We need the back half of a toy robot's housing, split at y = 0. Datum: axle middle, x along the axle, y rearward, z up.

The front half's skin at the split is a barrel of radius 39.5, 36.6 at x = ±42.5, with a neck up to radius 34.8 at z = 54. A scoop 0.7 deep, of radius 100, runs from front to back under the barrel's middle. The front half's tongue, 1.5 high and 1.2 below the skin, runs along the lower edge at |x| = 23 to 35. Two connectors, 65 across and 12 deep, face up at z = 54 and back at y = 54; their rims are rebated 1.8 deep to radius 30.6 between 21-wide lands. Each of the four lands has a prong and a notch side by side; the notch, 6.8 wide and 10.3 deep, is open at the rim, and its middle lies 3.3 anticlockwise of the land's, seen from outside. The rear one is pulled with 27 N. Drive end discs, 70 across, stand at |x| = 37.8 to 39.6, slotted 3 wide from radius 32 at the rear. Outside each disc one more such connector turns with its wheel, its back at |x| = 42 and 65.8 across.

At its screws an inner carrier ends at y = 13.5, with 5.1 spigots 1 high round four 2.9 x 32 screws at x = ±31, z = ±28. Screw heads seat at y = 16.2. Between the screws, four posts of the carrier run on to y = 41.9 and keep the rear connector from being pushed in.

A control board faces back at y = 32. Seen from behind, right positive, it has a micro-USB socket 8 x 3 at (24.5, 37.3), a sliding cap 4.6 x 3.4 with 2 travel at (8.5, 39.2), a push cap 4.6 x 3.4 at (-7, 39.2), and 2.2 screws at (-0.3, 38.3) and (17.3, 38.3). 6,000 a year.

Almost everything here faces backward: the rear mouth, the controls and the screw heads. So I mould it in ABS and pull the cavity to the rear, which forms all of these without slides. The wall is 2 mm, and 1.3 where the scoop is deepest.

A neck carries the rear connector. A lip 1.6 thick at its root and 1.4 at its edge stands in the connector's rebates and takes the 27 N pull. Between this neck and the top one a flat-faced pod covers the control board, with its panel at y = 39 and 1.5 thick. The openings follow the parts: 8.6 x 3.6 for the socket, 7.4 x 3.8 for the slider with its travel, 5 x 3.8 for the push cap. Two posts inside hold the board at y = 32.

Four tubes, 8.8 across, run from the carrier to the skin. A recess 1 deep at each tube's end takes the carrier's spigot, and the heads bear on the 1.7 mm of plastic left behind it. The seam has a groove for the tongue, 0.2 deeper than the tongue is high, so the halves close on their edges. Part of the top connector's ledge is cut away to let the control board in.

The model, in build123d:

```python
"""Rear shell."""

import math
from functools import cache
from build123d import *

FACE = 54  # from the middle to each of the four connector faces
WAIST_R = 39.5
NECK_WAIST_R = 39.35
MOUTH_R = 34.8  # at a connector face
NECK_FROM = 2.5
BARREL_END = 42.5
WALL = 2
EDGE, CREASE = 0.9, 3
SCOOP_R, SCOOP_DEPTH = 100, 0.7
DRAFT = 1
PLAY = 0.1  # a side, where two mouldings meet
DISH = 3  # ring faces that lie along a shell's pull are shallow cones
SHELL_SCREWS = [(x, z) for x in (-31, 31) for z in (-28, 28)]
SHELL_TUBE_D = 8.8
SHELL_SEAT_Y = 16.2
LIP_H, LIP_INSET, LIP_FROM, LIP_TO = 1.5, 1.05, 23, 35  # tongue along the lower seam
GUARD_R = 33.8  # the shell's end laps the turning connector, 0.9 clear of it
PLATE_R = 32.5
PLATE_DEPTH = 12
PLATE_WALL = 1.7
KEY_W = 6.6
NOTCH_DEPTH = PLATE_DEPTH - PLATE_WALL
LAND_W, REBATE_R, REBATE_DEPTH = 21, 30.6, 1.8
LIP_T = REBATE_DEPTH - PLAY
LEDGE_R, LEDGE_T = 30.5, 1.5
BOSS_D = 4.8
ST22_PILOT = 1.7
ST29_CLEAR = 3.2
ST29_BORE = 6
POD_FROM, POD_TO, POD_LOW, POD_HIGH, POD_CORNER, POD_WALL = -15, 32, 31.3, 43.3, 4, 1.7
PANEL_Y, PANEL_T = 39, 1.5
PANEL_BACK = PANEL_Y - PANEL_T
PORT_Y = 32
PORT_SCREWS = [(-0.3, 38.3), (17.3, 38.3)]
USB_AT, SWITCH_AT, BUTTON_AT = (24.5, 37.3), (8.5, 39.2), (-7, 39.2)
USB_L = 8
USB_W = 3
USB_PLAY = 0.3
SWITCH_TRAVEL = 2
CAP_L = 4.6
CAP_W = 3.4
CAP_PLAY = 0.2
SWITCH_SPARE = 0.4
CHASSIS_Y = 11.7
CHASSIS_T = 1.8
CHASSIS_BACK = CHASSIS_Y + CHASSIS_T
SPIGOT_D, SPIGOT_H = 5.2, 1
END_PLATE_AT, END_PLATE_T, END_PLATE_R, END_KEY_W, END_KEY_R = 37.8, 1.8, 35, 3, 32
HIGH = (Align.CENTER, Align.CENTER, Align.MAX)
BACK = Plane(origin=(0, 0, 0), x_dir=(-1, 0, 0), z_dir=(0, 1, 0))
TOP_FACE = Pos(0, 0, FACE)
REAR_FACE = Location(BACK.offset(FACE))


def slope(degrees):
    return math.tan(math.radians(degrees))


def turned(points):
    """A body of revolution about z, from its (radius, height) corners."""
    with BuildPart() as body:
        with BuildSketch(Plane.XZ):
            Polygon(*points, align=None)
        revolve(axis=Axis.Z)
    return body.part


def post(d, start, end, draft=DRAFT):
    """A round boss along z, d across at its start and widening toward its end."""
    return turned([(0, start), (d / 2, start), (d / 2 + abs(end - start) * slope(draft), end), (0, end)])


def dished(radius, height, way):
    """The corner, 5 further in, of a ring face that leans by DISH."""
    return radius - 5, height + way * 5 * slope(DISH)


def arcs(inner, outer, land, base, height):
    """The four arcs of a ring that lie between the lands at the prongs."""
    with BuildPart() as ring:
        with BuildSketch(Plane.XY.offset(base)):
            Circle(outer)
            Circle(inner, mode=Mode.SUBTRACT)
            Rectangle(land, 3 * outer, mode=Mode.SUBTRACT)
            Rectangle(3 * outer, land, mode=Mode.SUBTRACT)
        extrude(amount=height)
    return ring.part


def mouth_opening():
    """The opening for a connector plate in a shell; the lip that is left lies in the plate's rebates."""
    with BuildPart() as opening:
        with Locations((0, 0, 0.5)):
            Cylinder(PLATE_R + 0.25, 3, align=HIGH, rotation=(0, 0, 45))
        add(arcs(REBATE_R + 0.3, MOUTH_R, LAND_W + 0.4, 1, -4), mode=Mode.SUBTRACT)
    return opening.part


def mouth_ledge(thickness=LEDGE_T):
    """The ledge under a connector plate's back"""
    level = lambda r: (r - PLATE_R - 0.5) * slope(DISH) - PLATE_DEPTH - PLAY
    inner, outer = level(LEDGE_R), level(MOUTH_R + 0.7)
    return turned([(LEDGE_R, inner), (MOUTH_R + 0.7, outer), (MOUTH_R + 0.7, inner - thickness - 0.4), (LEDGE_R, inner - thickness)])


def mouth_notches(count=4):
    """The connector's notches run on through the shell's wall."""
    with BuildPart() as cuts:
        with BuildSketch(Plane.XY):
            with PolarLocations(0, count):
                with Locations((MOUTH_R, KEY_W / 2 - 0.1)):
                    Rectangle(6, KEY_W + 0.9)
        extrude(amount=-NOTCH_DEPTH - 0.1, taper=2)
    return cuts.part


def bulge(at, waist, inset=0):
    return waist - (waist - MOUTH_R) * (at / FACE) ** 2 - inset


def barrel_solid(start, end, waist, inset, edge=0, steps=()):
    """A bulged barrel about z. steps: further (radius, height) corners past its end, and past its start if it is symmetric."""
    arc = [(bulge(s, waist, inset), s) for s in (start, (start + end) / 2, end)]
    above, below = [arc[2], *steps], [arc[0], *[(r, -s) for r, s in steps if start == -end]]
    with BuildPart() as barrel:
        with BuildSketch(Plane.XZ) as outline:
            with BuildLine():
                ThreePointArc(*arc)
                Polyline(*above, (0, above[-1][1]), (0, below[-1][1]), *below[::-1])
            make_face()
            if edge:
                fillet([v for v in outline.vertices() if abs(v.X - arc[2][0]) < 0.001], edge)
        revolve(axis=Axis.Z)
    return barrel.part


@cache
def barrel(inset=0):
    """The barrel on the axle, or a layer that lies inset below its skin."""
    end = BARREL_END - inset
    with BuildPart() as body:
        add(barrel_solid(-end, end, WAIST_R, inset, 0 if inset else 0.5, [dished(bulge(end, WAIST_R, inset), end, -1)]), rotation=(0, 90, 0))
    return body.part


@cache
def neck(inset=0, past=0):
    return barrel_solid(NECK_FROM, FACE + past, NECK_WAIST_R, inset, 0 if inset else EDGE, [dished(MOUTH_R - inset, FACE + past, -1)])


@cache
def body_solid(inset=0, rear=False):
    """The skin of the barrel and its necks; the rear half has two necks."""
    with BuildPart() as body:
        add(barrel(inset))
        add(neck(inset))
        if rear:
            add(neck(inset), rotation=(-90, 0, 0))
        if not inset:
            fillet(body.edges().filter_by(GeomType.BSPLINE), CREASE)
    return body.part


@cache
def body_room(rear=False):
    """The room inside, with a groove for each drive's end plate"""
    a, b, under = END_PLATE_AT - PLAY, END_PLATE_AT + END_PLATE_T + PLAY, FACE - LIP_T
    steps = [(33, a - 1.6), (33, a - 0.1), (END_PLATE_R + PLAY, a), (END_PLATE_R + PLAY, b), (GUARD_R, b + 0.1), (GUARD_R, BARREL_END + 1)]
    neck_room = barrel_solid(NECK_FROM, under, NECK_WAIST_R, WALL, steps=[dished(MOUTH_R - WALL, under, 1)])
    with BuildPart() as room:
        add(barrel_solid(1.8 - a, a - 1.8, WAIST_R, WALL, steps=steps), rotation=(0, 90, 0))
        add(neck_room)
        if rear:
            add(neck_room, rotation=(-90, 0, 0))
    return room.part


def pod_outline(inset=0):
    with BuildSketch() as outline:
        with Locations(((POD_FROM + POD_TO) / 2, (POD_LOW + POD_HIGH) / 2)):
            RectangleRounded(POD_TO - POD_FROM - 2 * inset, POD_HIGH - POD_LOW - 2 * inset, POD_CORNER - inset)
    return outline.sketch


def pod(inset, face, length):
    """The controls' pod or its room, drawn from its face toward the seam"""
    with BuildPart() as body:
        extrude(BACK.offset(face) * pod_outline(inset), amount=-length, taper=-0.6)
    return body.part


def half_shell(side):
    """The wall on one side of the seam, with the top mouth, the keys for the end plates and the scoop underneath."""
    with BuildPart() as ledge:
        with Locations(TOP_FACE):
            add(mouth_ledge())
        if side > 0:  # the port board comes in under the top connector
            with BuildSketch(Plane.XY.offset(POD_LOW)):
                with Locations((-(POD_FROM + POD_TO) / 2, 0)):
                    Trapezoid(POD_TO - POD_FROM - 1, PANEL_Y, 90 - DRAFT, align=(Align.CENTER, Align.MIN))
            extrude(amount=FACE, mode=Mode.SUBTRACT)
    with BuildPart() as shell:
        add(body_solid(0, side > 0))
        if side > 0:
            add(pod(0, PANEL_Y, PANEL_Y - CHASSIS_BACK))
        add(body_room(side > 0), mode=Mode.SUBTRACT)
        with Locations(TOP_FACE):
            add(mouth_opening(), mode=Mode.SUBTRACT)
        add(ledge.part)
        with Locations(TOP_FACE):
            add(mouth_notches(), mode=Mode.SUBTRACT)
        split(bisect_by=Plane.XZ, keep=Keep.TOP if side < 0 else Keep.BOTTOM)
        with Locations(*[(end * (END_PLATE_AT + END_PLATE_T / 2), side * (END_KEY_R + 2), 0) for end in (-1, 1)]):
            Box(END_PLATE_T + 1, 3.6, END_KEY_W - 0.2)
        with Locations(Location((0, 0, SCOOP_DEPTH - WAIST_R - SCOOP_R), (-90 * side, 0, 0))):
            add(post(2 * SCOOP_R, 0, 30, 0.6), mode=Mode.SUBTRACT)
    return shell.part


def seam_lip(inset, height):
    """Two strips of the wall's inner half along the lower seam."""
    arc = lambda depth: [(x, -bulge(x, WAIST_R, depth)) for x in (LIP_FROM + inset - 1, LIP_TO - inset + 1)]
    with BuildPart() as lip:
        with BuildSketch(BACK):
            Polygon(*arc(inset), *arc(WALL + 1.35 - inset)[::-1], align=None)
            mirror(about=Plane.YZ)
        extrude(amount=height, dir=(0, 1, 0))
    return lip.part


def on_back(spots):
    return Locations(*[Location(BACK) * Pos(-x, z) for x, z in spots])


def panel_openings():
    """For the charging plug, the switch's cap and the button's cap"""
    with BuildPart() as openings:
        with BuildSketch(BACK.offset(PANEL_BACK)):
            with Locations(USB_AT):
                RectangleRounded(USB_L + 2 * USB_PLAY, USB_W + 2 * USB_PLAY, 1)
            with Locations(SWITCH_AT):
                RectangleRounded(CAP_L + SWITCH_TRAVEL + 2 * SWITCH_SPARE, CAP_W + 2 * CAP_PLAY, 0.7)
            with Locations(BUTTON_AT):
                RectangleRounded(CAP_L + 2 * CAP_PLAY, CAP_W + 2 * CAP_PLAY, 0.7)
        extrude(amount=PANEL_T)
    return openings.part


@cache
def make_rear_shell():
    with BuildPart() as bosses:
        with on_back(SHELL_SCREWS):
            add(post(SHELL_TUBE_D, CHASSIS_BACK, WAIST_R))
        add(body_solid(WALL / 2, True), mode=Mode.INTERSECT)
    with BuildPart() as shell:
        add(half_shell(1))
        with Locations(REAR_FACE):
            add(mouth_opening(), mode=Mode.SUBTRACT)
            add(mouth_notches(), mode=Mode.SUBTRACT)
        add(bosses.part)
        add(seam_lip(LIP_INSET, LIP_H + 0.2), mode=Mode.SUBTRACT)
        with on_back(SHELL_SCREWS):
            add(post(ST29_BORE, SHELL_SEAT_Y, WAIST_R), mode=Mode.SUBTRACT)
            add(post(ST29_CLEAR, CHASSIS_BACK, SHELL_SEAT_Y, 0), mode=Mode.SUBTRACT)
            add(post(SPIGOT_D + 0.2, CHASSIS_BACK + SPIGOT_H, CHASSIS_BACK, 5), mode=Mode.SUBTRACT)
        add(pod(POD_WALL, PANEL_BACK, PANEL_BACK), mode=Mode.SUBTRACT)
        add(panel_openings(), mode=Mode.SUBTRACT)
        with Locations(*[Location(BACK) * Pos(*spot) for spot in PORT_SCREWS]):
            add(post(BOSS_D - 0.3, PORT_Y, PANEL_BACK))
            add(post(ST22_PILOT + 0.05, PORT_Y, PANEL_Y - 1.1, -0.6), mode=Mode.SUBTRACT)
    return shell.part


result = make_rear_shell()
```
